Design the 300 mm link between the shoulder and elbow of a 3 kg robot arm, 500 a year, for indoor use. Both neighbouring housings, 100 and 87 mm across, end in one plane, and the link turns 0.6 mm off it. At the shoulder a 90 mm gear body stands 9.5 mm out of that plane and carries a 70 mm output flange whose face is at 22 mm, with sixteen M3 screws on a 62 mm circle; at the elbow the gear body is 80 mm and stands 9 mm out, and the flange is 60 mm, at 20.5 mm, with sixteen M3 on 54 mm. A 3 mm dowel stands 3 mm out of each flange, on the screw circle midway between two screws. Wires come through the middle of both flanges and run along the link, tied to mounts on M2.5 screws at 80 and 224 mm from the shoulder and earthed at 134 mm, under a cover that sits 49 mm from the plane on six M2.5 screws; the drives give up to 100 and 55 N m, and the load hangs 90 mm or more to one side, which twists the link with up to 12 N m.

The sideways load decides the section. An open tray under the cover would be easy to make, but a closed box of this size is several tens of times stiffer in torsion. So I close the open side with a 4 mm deck, 3 mm below the cover's rim, and cast the whole in A356-T6 on a sand core.

The deck has a 76 mm window over the shoulder and a 66 mm one over the elbow. They let the core out, pass the wires, and clear the screw heads on the 62 and 54 mm circles.

The beam tapers from 99 to 86 mm wide and runs into the round hubs with 16 mm fillets. Each joint has an H7 pilot 2.5 mm deep and a 6 mm web for the screws, with a hole in the middle for the wires.

The deck takes the two tie mounts and a boss with an M3 thread for the earth lug. Pads inside the rim take the cover's screws.

The model, in build123d:

```python
"""Upper arm. The origin lies on the shoulder axis, and z runs to the elbow. The housings end in the plane y = 58; the link lies on its +y side."""

import functools
import math
from types import SimpleNamespace as Sizes
from build123d import *

J2_Z = 235  # table to shoulder axis
UPPER = 300  # J2 to J3
FORE = 300  # J3 to J5
WRIST_OFFSET = 73  # J5 to J6
FOOT_TURN, LEAN, DIP = -22, 21.5, 22.5  # foot about J1, upper arm back from upright, forearm below level
J1_SEAM, SIDE_SEAM, J4_SEAM, J5_SEAM, J6_SEAM = 62, 58, 71, 44, 38.5  # where each drive's housing ends
GAP = 0.6  # running gap between two links
WALL = 4  # cast walls
STOCK, WEB_STOCK = 2, 1.6  # left on cast faces that are machined
COVE = 2.5  # in cast corners
LEAD_IN = 0.5
SHOULDER_R = 50
ELBOW_R = 43.5
UPPER_BLEND = 16
UPPER_RIM, UPPER_DEPTH, UPPER_CORNER = 107, 31, 22
WAIST, CROWN = 0.6, 2  # a beam is so much narrower than its hubs, and so much higher along its middle
UPPER_DECK = 104
UPPER_WINDOWS = ((0, 76), (UPPER, 66))
UPPER_TIES = (80, 224)
EARTH_X = 16
EARTH_Z = 134
EARTH_BOSS = 10
PAD_WIDE = 9
UPPER_COVER = Sizes(r0=SHOULDER_R - 0.4, r1=ELBOW_R - 0.4, length=UPPER, high=12, bevel=24, drop=5,
                    screws=[(0, -44), (0, 337.5), (42.8, 75), (-42.8, 75), (39.4, 230), (-39.4, 230)])
BEARING_WIDE = 7
DOWEL = 3
LIP = 1
SEAL_WIDE = 3
SEAL_BOSS_HIGH = 4.8
PILOT, OUTPUT_T, OUTPUT_PILOT, PLATE_T, SEAT_LAND, CASE_WALL = 2, 4, 2.5, 11, 11, 6
BOARD_PILLAR = 23


def drive(**given):
    """A drive's catalogue sizes, and the stations along its axis that follow from them."""
    s = Sizes(**given)
    s.case = s.motor + 8
    s.stack_z = CASE_WALL + 1 + s.head
    s.winding_end = s.stack_z + s.stack + s.head
    s.plate_z = s.winding_end + 1
    s.case_end = s.plate_z + PILOT
    s.groove_z = s.plate_z + LIP + BEARING_WIDE
    s.brake_z = s.plate_z + PLATE_T
    s.board_z = s.brake_z + BOARD_PILLAR
    s.output_z = -s.length - OUTPUT_T
    s.seal_z = -s.length + SEAL_BOSS_HIGH - SEAL_WIDE
    s.way = s.out_pcd - 10  # for the cables, through the middle of the output's seat
    s.lead_r = s.motor / 2 - 4
    return s


SIZE_20 = drive(name=20, gear=90, ring=70, length=29, outer=20.5, pitch=50.8, hat=66, ring_bore=53, pcd=84, bolts=12, bolt=30, out_pcd=62, out_bolts=16, out_bolt=16, flange=4, web=6,
                motor=70, stack=14, head=5, air=51, rotor=40, rim=2, brake=52, board=66, pillar_pcd=59, board_name="large",
                rated=62, peak=100, gear_nm=(52, 64), motor_nm=1, brake_nm=1, amps=7.7, grams=(420, 300, 90, 125, 118, 92, 150, 20))
SIZE_17 = drive(name=17, gear=80, ring=60, length=26.5, outer=19, pitch=43.2, hat=56, ring_bore=46, pcd=74, bolts=12, bolt=30, out_pcd=54, out_bolts=16, out_bolt=16, flange=5, web=6,
                motor=60, stack=10, head=4.5, air=43, rotor=33, rim=1.8, brake=48, board=66, pillar_pcd=59, board_name="large",
                rated=30, peak=55, gear_nm=(31, 51), motor_nm=0.5, brake_nm=0.5, amps=4.7, grams=(310, 200, 60, 68, 70, 54, 120, 16))
SIZE_14 = drive(name=14, gear=70, ring=50, length=23.5, outer=16.5, pitch=35.6, hat=46, ring_bore=38, pcd=64, bolts=8, bolt=25, out_pcd=44, out_bolts=8, out_bolt=12, flange=4, web=4,
                motor=50, stack=8, head=4, air=35, rotor=26, rim=1.6, brake=42, board=56, pillar_pcd=50, board_name="small",
                rated=8, peak=25, gear_nm=(10, 14), motor_nm=0.25, brake_nm=0.25, amps=1.8, grams=(240, 130, 40, 40, 43, 33, 70, 12))
J1 = Sizes(name="J1", size=SIZE_20, seat=15, mouth=Plane((0, 0, J1_SEAM - J2_Z), (1, 0, 0), (0, 0, 1)))
J2 = Sizes(name="J2", size=SIZE_20, seat=15, mouth=Plane((0, SIDE_SEAM, 0), (0, 0, -1), (0, -1, 0)))
J3 = Sizes(name="J3", size=SIZE_17, seat=15, mouth=Plane((0, SIDE_SEAM, 0), (0, 0, 1), (0, -1, 0)))
J4 = Sizes(name="J4", size=SIZE_14, seat=5, mouth=Plane((0, 0, J4_SEAM), (0, -1, 0), (0, 0, 1)))
J5 = Sizes(name="J5", size=SIZE_14, seat=15, mouth=Plane((0, -J5_SEAM, 0), (-1, 0, 0), (0, 1, 0)))
J6 = Sizes(name="J6", size=SIZE_14, seat=18, mouth=Plane((-WRIST_OFFSET, 0, -J6_SEAM), (1, 0, 0), (0, 0, 1)))
FOOT_AT = Rot(0, 0, FOOT_TURN)
COLUMN_AT = Pos(0, 0, J2_Z)
UPPER_AT = COLUMN_AT * Rot(0, LEAN, 0)
ELBOW_AT = UPPER_AT * Pos(0, 0, UPPER) * Rot(0, -LEAN - 90 - DIP, 0)
WRIST_AT = Pos((ELBOW_AT * Pos(0, 0, FORE)).position)
LINK_AT = {"foot": FOOT_AT, "column": COLUMN_AT, "upper arm": UPPER_AT, "elbow": ELBOW_AT, "forearm": ELBOW_AT, "wrist": WRIST_AT, "flange": WRIST_AT}
for j, housing, driven, facing in ((J1, "column", "foot", Plane.XY.offset(J1_SEAM)), (J2, "column", "upper arm", J2.mouth),
                                   (J3, "elbow", "upper arm", Plane((0, SIDE_SEAM, UPPER), (0, 0, 1), (0, -1, 0))),
                                   (J4, "forearm", "elbow", J4.mouth), (J5, "wrist", "forearm", Plane((0, -J5_SEAM, FORE), (0, 0, 1), (0, 1, 0))),
                                   (J6, "wrist", "flange", J6.mouth)):
    j.housing, j.driven, j.facing = housing, driven, facing
    j.origin = j.seat - j.size.flange
    j.output = j.origin + j.size.output_z
    j.web = j.output - j.size.web
    j.bore_end = j.origin + j.size.case_end if j is J4 else j.seat + SEAT_LAND + 1
    j.at = LINK_AT[housing] * j.mouth.location * Pos(0, 0, j.origin)
    j.out_at = LINK_AT[driven] * facing.location * Pos(0, 0, j.origin)
PITCHES = {2: 0.4, 2.5: 0.45, 3: 0.5, 6: 1, 10: 0.75, 16: 1.5, 17: 0.5, 33: 0.5}
TAP_DRILLS = {2: 1.6, 2.5: 2.05, 3: 2.5, 6: 5, 10: 9.3, 16: 14.5}
UP = (Align.CENTER, Align.CENTER, Align.MIN)


def polar(r, turn):
    return r * math.cos(math.radians(turn)), r * math.sin(math.radians(turn))


def circle_of(pcd, count, start=0):
    return [polar(pcd / 2, start + 360 * k / count) for k in range(count)]


def holes(frame, z, way, points, d, depth, kind="drill", through=False):
    """A pattern of holes that start at z of a frame and run along it (way 1) or against it (-1). kind: drill, flat, ream or tap."""
    return Sizes(at=[frame.from_local_coords((x, y, z)) for x, y in points], along=frame.z_dir * way, d=d, depth=depth, kind=kind, through=through,
                 drill={"tap": TAP_DRILLS.get(d), "ream": round(d - 0.2, 1)}.get(kind, d),
                 runout=0 if through else {"tap": 2 * PITCHES.get(d, 0), "ream": 0.8}.get(kind, 0))


def drilled(patterns):
    """What the drills, taps and reamers take out."""
    cuts = []
    for h in patterns:
        with BuildPart() as hole:
            Cylinder(h.d / 2, h.depth, align=UP)
            if h.runout:
                Cylinder(h.drill / 2, h.depth + h.runout, align=UP)
        cuts += [Plane(at, z_dir=h.along).location * hole.solid() for at in h.at]
    return cuts


def turned(profile, frame=Plane.XY):
    """A ring or disc from its half section, given as (diameter, z)."""
    with BuildPart() as piece:
        with BuildSketch(Plane.XZ):
            with BuildLine():
                Polyline([(d / 2, z) for d, z in profile], close=True)
            make_face()
        revolve(axis=Axis.Z)
    return frame.location * piece.solid()


def ring(bore, outside, z0, z1, frame=Plane.XY):
    return turned([(bore, z0), (outside, z0), (outside, z1), (bore, z1)], frame)


def broken(profile):
    """A half section with its chamfers: a third number at a corner is the chamfer's leg."""
    out = []
    for k, (d, z, *leg) in enumerate(profile):
        for d1, z1, *_ in (profile[k - 1], profile[(k + 1) % len(profile)]) if leg else ():
            share = leg[0] / math.hypot((d1 - d) / 2, z1 - z)
            out.append((d + (d1 - d) * share, z + (z1 - z) * share))
        out += [] if leg else [(d, z)]
    return out


def barrel(r, start, end, seam=None):
    start, end = Vector(start), Vector(end)
    return Solid.make_cylinder(r, (end - start).length, Plane(start, x_dir=seam, z_dir=end - start))


def blend(a, b, radius):
    """Two bodies as one, with a fillet all along the line where they meet."""
    with BuildPart() as both:
        add([a, b])
        fillet([e for e in both.edges() if all(s.shell().distance_to(e @ 0.4) < 1e-3 for s in (a, b))], radius)
    return both.solid()


def beam(stations, y, depth, corner):
    """A crowned bar along z through stations (z, half width). The half on one side of y becomes the link."""
    with BuildPart() as bar:
        for z, half in stations:
            with BuildSketch(Plane((0, y, z))) as section:
                with BuildLine():
                    for side in (1, -1):
                        ThreePointArc((half, side * (depth - CROWN)), (0, side * depth), (-half, side * (depth - CROWN)))
                        Line((side * half, CROWN - depth), (side * half, depth - CROWN))
                make_face()
                fillet(section.vertices(), corner)
        loft(ruled=True)
    return bar.solid()


def output_dowel(s):
    return [polar(s.out_pcd / 2, 180 / s.out_bolts)]


def output_cut(j):
    """The room for the gear and the H7 pilot for its output flange, in the link that it turns."""
    s, floor = j.size, j.output + OUTPUT_PILOT
    return turned(broken([(0, 0), (s.gear + 1.4, 0), (s.gear + 1.4, floor), (s.ring, floor, LEAD_IN), (s.ring, j.output), (s.way, j.output), (s.way, j.web),
                          (s.out_pcd + 8, j.web), (s.out_pcd + 8, j.web - STOCK), (0, j.web - STOCK)]), j.facing)


def output_core(j):
    s, floor = j.size, j.output + OUTPUT_PILOT + WEB_STOCK
    return turned(broken([(0, 30), (s.gear - STOCK, 30), (s.gear - STOCK, floor, COVE), (s.way - 2 * STOCK, floor), (s.way - 2 * STOCK, j.web - 3), (0, j.web - 3)]), j.facing)


def output_metal(j, r):
    return ring(0, 2 * r, j.web - WEB_STOCK, 60, j.facing)


def output_holes(j):
    s = j.size
    return [holes(j.facing, j.output, -1, circle_of(s.out_pcd, s.out_bolts), 3.4, s.web, through=True),
            holes(j.facing, j.output, -1, output_dowel(s), DOWEL + 0.2, s.web, through=True)]


def cover_outline(cover, inset):
    r0, r1 = cover.r0 - inset, cover.r1 - inset
    sin = (r0 - r1) / cover.length
    cos = math.sqrt(1 - sin * sin)
    with BuildSketch(mode=Mode.PRIVATE) as outline:
        with BuildLine():
            ThreePointArc((-r0 * cos, r0 * sin), (0, -r0), (r0 * cos, r0 * sin))
            ThreePointArc((r1 * cos, cover.length + r1 * sin), (0, cover.length + r1), (-r1 * cos, cover.length + r1 * sin))
            for side in (1, -1):
                Line((side * r0 * cos, r0 * sin), (side * r1 * cos, cover.length + r1 * sin))
        make_face()
    return outline.sketch


def outward(cover, x, y):
    """The turn from a cover's screw to the nearest wall."""
    return (0 if x > 0 else 180) if x else (90 if y > 0 else 270)


def cover_pads(cover, rim, deep):
    """Cast pads inside the link, for the cover's screws."""
    with BuildPart() as pads:
        with BuildSketch(Plane.XY.offset(-deep)):
            with Locations([Location((x, y, 0), (0, 0, outward(cover, x, y))) * Pos(3, 0) for x, y in cover.screws]):
                RectangleRounded(14, PAD_WIDE, 4)
        extrude(amount=deep + 3 * STOCK)
    return [rim.location * pad for pad in pads.solids()]


UPPER_RIM_AT = Plane((0, UPPER_RIM, 0), (-1, 0, 0), (0, 1, 0))
UPPER_DECK_AT = UPPER_RIM_AT.offset(UPPER_DECK - UPPER_RIM)


@functools.cache
def upper_arm_body(wall=0):
    body = beam(((0, SHOULDER_R - WAIST - wall), (UPPER, ELBOW_R - WAIST - wall)), UPPER_RIM, UPPER_DEPTH - wall, UPPER_CORNER - wall)
    for r, z, away in ((SHOULDER_R, 0, -1), (ELBOW_R, UPPER, 1)):
        body = blend(body, barrel(r - wall, (0, 25, z), (0, 190, z), (0, 0, away)), UPPER_BLEND + wall)
    return body


def deck(rim, cover, top, windows):
    """The plate that closes an arm's open side, coved into its walls; top counts from the rim. A deck that lies in the rim takes the rim's stock."""
    flat = cover_outline(cover, WALL + COVE - 0.5)
    with BuildPart() as plate:
        with BuildSketch(Plane.XY.offset(top - WALL - COVE)):
            Rectangle(3 * SHOULDER_R, 3 * UPPER)
            for z, d in windows:
                with Locations((0, z - rim.origin.Z)):
                    Circle(d / 2, mode=Mode.SUBTRACT)
        extrude(amount=WALL + 2 * COVE)
        for z, side in [(top - WALL, -1)] + [(top, 1)] * (top < 0):
            extrude(Pos(0, 0, z) * flat, amount=COVE, dir=(0, 0, side), taper=-45, mode=Mode.SUBTRACT)
    return rim.location * plate.solid()


def upper_arm_room():
    with BuildPart() as room:
        add(upper_arm_body(WALL))
        add([output_metal(J2, SHOULDER_R - 0.2), output_metal(J3, ELBOW_R + 1), *cover_pads(UPPER_COVER, UPPER_RIM_AT, UPPER_DEPTH)], mode=Mode.SUBTRACT)
        add(deck(UPPER_RIM_AT, UPPER_COVER, UPPER_DECK - UPPER_RIM, UPPER_WINDOWS), mode=Mode.SUBTRACT)
        add(barrel(EARTH_BOSS / 2, (EARTH_X, UPPER_DECK, EARTH_Z), (EARTH_X, UPPER_RIM + 3 * STOCK, EARTH_Z)), mode=Mode.SUBTRACT)
        add([output_core(J2), output_core(J3)])
    return room.part


def upper_arm_holes():
    lug = [(-EARTH_X, EARTH_Z)]
    return [*output_holes(J2), *output_holes(J3), holes(UPPER_RIM_AT, 0, -1, UPPER_COVER.screws, 2.5, 6, "tap"), holes(UPPER_DECK_AT, 0, -1, [(0, z) for z in UPPER_TIES], 2.5, WALL, "tap", through=True),
            holes(UPPER_RIM_AT, STOCK, -1, lug, EARTH_BOSS + 2, STOCK, "flat"), holes(UPPER_RIM_AT, 0, -1, lug, 3, UPPER_RIM - UPPER_DECK + WALL, "tap", through=True)]


with BuildPart() as arm:
    add(upper_arm_body())
    split(bisect_by=UPPER_RIM_AT, keep=Keep.BOTTOM)
    split(bisect_by=J2.facing.offset(-GAP), keep=Keep.BOTTOM)
    add(upper_arm_room(), mode=Mode.SUBTRACT)
    add([output_cut(J2), output_cut(J3)], mode=Mode.SUBTRACT)
    add(drilled(upper_arm_holes()), mode=Mode.SUBTRACT)

result = arm.part
```
